- The pinion that takes torque from one planet carrier to the next planetary stage: 15.4 N m, 18.9 N m at the drive's limit, in both directions.
- Datum: front face of the driving carrier, forward positive.
- It is held in that carrier, which is 6 mm thick and has a bore with 20 internal teeth, module 0.9, pressure angle 20 degrees, 16.4 mm across the tips and 18.6 mm across the roots.
- It meshes with four 16-tooth planets, module 0.9, pressure angle 20 degrees, profile shift +0.35, at 16.5 mm from the axis; their teeth lie 4.9 to 20.3 mm ahead of the datum.
- A loose thrust washer with a 20.2 mm bore surrounds it at the carrier.
- On the same axis, one sun ends 20.7 mm ahead of the datum and another begins 6.5 mm behind it. Grease must pass from stage to stage.
- 400 a year.

The carrier's bore already has 20 teeth of the gear's own module, so one hobbing pass can make both the sun and its drive. The teeth run the whole length, 26.3 mm. Over the last 6 mm the blank is turned down to 18.62 mm. This stub presses lightly into the 18.6 mm roots, while the flanks carry the torque. The full teeth, 19.8 mm across, form a shoulder that stops on the carrier, and they still pass the 20.2 mm washer.

The full section is 20.3 mm long, so it just covers the planets' teeth. Each of the four meshes carries 15,400 / 9.17 / 4 = 420 N at the working radius of 9.17 mm.

16MnCr5 is case-hardened for wear on the flanks, with a tough core under the changing load. An 8 mm bore lets grease through and leaves 3.9 mm of metal under the tooth roots.

CAD program (CadQuery, mm):

```python
"""Middle sun. Its front end is at z = 0, 20.3 ahead of the brief's datum, and z runs rearward, to the stub."""

import math
import cadquery as cq

Z_CASE = 387
EDGE = 0.4  # chamfers on both ends of the teeth
LEAD = 0.5  # lead-in chamfers
PRESS = 0.02
SEAT = 5  # depth of a counterbore in the gear case; here it only helps to place the carriers
CARRIER_BEARING = (40, 52, 7)  # bore, outside, width of a bearing ahead of the carriers; here its width only helps to place them
MODULE, PRESSURE_ANGLE, BACKLASH = 0.9, 20, 0.06
SUN_TEETH = 20
PLANET_L = 16
THRUST_COLLAR = 0.3
SUN_TIP = MODULE * (SUN_TEETH + 2)
SUN_ROOT = MODULE * (SUN_TEETH - 2.5)
STUB_D = 18.6
SUN_BORE = 8  # lets grease pass from stage to stage
INPUT_CARRIER_T = 6
MIDDLE_CARRIER_T = 7
CHEEK_T = 3.5
END_PLAY = 0.1
Z_CAGE_BEARING = Z_CASE + SEAT
Z_CAGE_END = Z_CAGE_BEARING + CARRIER_BEARING[2] + 0.5
WINDOW_H = PLANET_L + 2 * END_PLAY
Z_MIDDLE_CARRIER, MIDDLE_CARRIER_L = Z_CAGE_END + 1, MIDDLE_CARRIER_T + WINDOW_H + CHEEK_T
Z_MIDDLE_PLANET = Z_MIDDLE_CARRIER + MIDDLE_CARRIER_T + END_PLAY
Z_INPUT_CARRIER = Z_MIDDLE_CARRIER + MIDDLE_CARRIER_L + 1
Z_MIDDLE_SUN = Z_MIDDLE_PLANET + THRUST_COLLAR


def polar(radius, angle):
    return radius * math.cos(math.radians(angle)), radius * math.sin(math.radians(angle))


def flank_angle(r, module, teeth, angle, shift, thinned):
    """Half the angle, in degrees, that an involute tooth spans at radius r."""
    alpha, pitch_r = math.radians(angle), module * teeth / 2
    roll = math.acos(min(pitch_r * math.cos(alpha) / r, 1))
    thick = module * (math.pi / 2 + 2 * shift * math.tan(alpha)) - thinned
    return math.degrees(thick / 2 / pitch_r + math.tan(alpha) - alpha - math.tan(roll) + roll)


def toothed(root_d, tip_d, module, teeth, angle, shift, thinned):
    """Outline of involute teeth, one of them on +x."""
    root, tip = root_d / 2, tip_d / 2
    foot = module * teeth / 2 * math.cos(math.radians(angle))
    flank = [(r, flank_angle(r, module, teeth, angle, shift, thinned)) for r in (foot + (tip - foot) * f for f in (0, 0.1, 0.35, 0.65, 1))]
    low, pitch = flank[0][1], 360 / teeth
    outline = cq.Workplane("XY").moveTo(*polar(root, -low))
    for k in range(teeth):
        mid = k * pitch
        rising = [polar(r, mid - a) for r, a in flank]
        falling = [polar(r, mid + a) for r, a in reversed(flank)]
        outline = (
            outline.lineTo(*rising[0])
            .spline(rising[1:], includeCurrent=True)
            .threePointArc(polar(tip, mid), falling[0])
            .spline(falling[1:], includeCurrent=True)
            .lineTo(*polar(root, mid + low))
            .threePointArc(polar(root, mid + pitch / 2), polar(root, mid + pitch - low))
        )
    return outline.close()


SUN_FORM = (SUN_ROOT, SUN_TIP + 0.2, MODULE, SUN_TEETH, PRESSURE_ANGLE, 0, BACKLASH)
MIDDLE_SUN = (Z_INPUT_CARRIER - Z_MIDDLE_SUN, INPUT_CARRIER_T)


def sun(length, stub):
    end = length + stub
    tip_r, stub_r, bore_r = SUN_TIP / 2, (STUB_D + PRESS) / 2, SUN_BORE / 2
    blank = (
        cq.Workplane("XZ")
        .polyline(
            [
                (tip_r - EDGE, 0),
                (tip_r, EDGE),
                (tip_r, length),
                (stub_r, length),
                (stub_r, end - EDGE),
                (stub_r - EDGE, end),
                (bore_r + LEAD, end),
                (bore_r, end - LEAD),
                (bore_r, LEAD),
                (bore_r + LEAD, 0),
            ]
        )
        .close()
        .revolve(360, (0, 0), (0, 1))
    )
    return blank.intersect(toothed(*SUN_FORM).extrude(end))


result = sun(*MIDDLE_SUN)
```
